Two ball screws in the machine, one for the chuck's height and one for the cassette elevator, turn in 608 bearings let into aluminium. Something must keep the bearing's outer ring from working up out of its seat. The same part should serve both, 400 a year.

Heights are from the aluminium's top face, and all diameters lie on the screw's axis. The outer ring is 22 mm across and ends flush with the face. The inner ring, 12.5 mm across, turns. Right above it turns a belt pulley: its hub is 12 mm across up to 1 mm, then 19 mm up to 6.5 mm, where a 29 mm flange begins.

At the chuck's lowest position a moving block, recessed 42 mm across round the axis, comes within 2 mm of the face. You may tap the aluminium round the seat.

Weight and needle force press the screws down onto a ledge under the bearing. If a drive runs onto its lower stop, its screw pushes up with at most 1200 N.

The cap has to reach over the still outer ring and touch nothing that turns. That fixes its bore closely: more than the pulley's 19 mm hub, less than the ring's 22 mm.

I make it 20 mm. It then covers (22 - 20) / 2 = 1 mm of the ring all round and clears the hub by 0.5 mm.

In normal running the cap only retains, and a flat ring of 1.5 mm DC01 is enough. Under 1200 N, 400 N on each of three screws, it is to be tested. It is laser-cut, tumbled to take off the burr that would press on the bearing, and zinc plated.

Three 3.4 mm holes on a 30 mm circle take M3 button screws. On that circle the threads stay 15 - 1.5 - 11 = 2.5 mm from the bearing's seat. The heads end 1.5 + 1.65 = 3.15 mm above the face, well under the pulley's flange at 6.5 mm.

That is higher than the 2 mm left under the moving block, so everything must fit its recess. At 38 mm outside diameter the cap has 2 mm to spare all round.

The part in CadQuery (millimetres):

```python
"""Bearing cap."""

import math
import cadquery as cq

CLEARANCE = {2.5: 2.9, 3: 3.4, 4: 4.5, 5: 5.5, 6: 6.6, 8: 9, 10: 11}
SHEET = 1.5


def circle_of(count, across, start=0):
    turns = [math.radians(start + 360 * k / count) for k in range(count)]
    return [(across / 2 * math.cos(a), across / 2 * math.sin(a)) for a in turns]


BEARING_CAP = (20, 38)
BEARING_CAP_HOLES = circle_of(3, 30, 60)


def make_bearing_cap():
    return (
        cq.Workplane("XY")
        .circle(BEARING_CAP[1] / 2)
        .circle(BEARING_CAP[0] / 2)
        .extrude(SHEET)
        .faces(">Z")
        .workplane(origin=(0, 0, SHEET))
        .pushPoints(BEARING_CAP_HOLES)
        .hole(CLEARANCE[3])
    )


result = make_bearing_cap()
```
